- Two of these clamp an accessory to an instrument's floor by hand; 1,000 a year.
- Datum: top of the accessory's wing, on the screw's axis, Z up.
- The wing is 8 thick. Its hole is tapped M4 from Z 0 to −2, then 4.5 mm in diameter down to Z −8.
- The floor lies at Z −8, tapped M4, 6 deep.
- Fingers come from above and can't work below Z 32. The lid is at Z 87. Sideways there is 10.5 mm from the axis to the nearest wall.
- Finger torque up to 0.3 N m must seat it firmly on the wing.
- Undone, it must stay in the wing with nothing sticking out underneath, and it must not bind between the two threads.
- It stands near a light beam, so no bright finish. Ethanol wipes.

The grip has to rise past Z 32, so it is 46 mm long, giving fingers 14 mm above that line. At 10 mm diameter it stays well inside the side room.

Below it come a 3 mm neck, 8 long, and 5.5 mm of M4 thread. The thread is run once through the wing's tapped land and then lies in the 6 mm deep bore, held captive. Lifted and turned back just into the land, it stays fully withdrawn. It is free of the land before it meets the floor, so the two threads never fight. Seated, it enters the floor 5.5 of the 6 mm available. Chamfers help it start at both ends.

C360 brass rod is sold drawn with a straight knurl. Sawing and turning finish the shape with no knurling step, and blackening dulls it.

The neck is the weak place: half undone, 15 N at the grip's top gives 15 × 54/2.65 = 306 MPa at its lower end, close to yield.

The part in CadQuery (millimetres):

```python
"""Thumbscrew. Origin: the tip. The neck lets it slide, captive, in the wing's tapped land."""

import cadquery as cq

WING_T = 8
GRIP_D, GRIP_L, GRIP_CHAMFER, SHOULDER_CHAMFER = 10, 46, 0.8, 0.5
KNURL_TEETH, KNURL_DEPTH = 26, 0.4
NECK_D = 3
THREAD_D = 4
THREAD_L = 5.5
THREAD_CHAMFER = 0.5
SHANK_L = WING_T + THREAD_L  # seated, just the thread stands out under the base

shank = (
    cq.Workplane("XY")
    .circle(THREAD_D / 2)
    .extrude(THREAD_L)
    .edges("%CIRCLE")
    .chamfer(THREAD_CHAMFER)
    .faces(">Z")
    .workplane()
    .circle(NECK_D / 2)
    .extrude(SHANK_L - THREAD_L)
)

grip = (
    cq.Workplane("XY", origin=(0, 0, SHANK_L))
    .circle(GRIP_D / 2)
    .extrude(GRIP_L)
    .faces("<Z")
    .edges()
    .chamfer(SHOULDER_CHAMFER)
    .faces(">Z")
    .edges()
    .chamfer(GRIP_CHAMFER)
)

knurl = (
    cq.Workplane("XY", origin=(0, 0, SHANK_L))
    .polarArray(GRIP_D / 2, 0, 360, KNURL_TEETH)
    .polygon(4, 2 * KNURL_DEPTH)
    .extrude(GRIP_L)
)

result = grip.cut(knurl).union(shank)
```
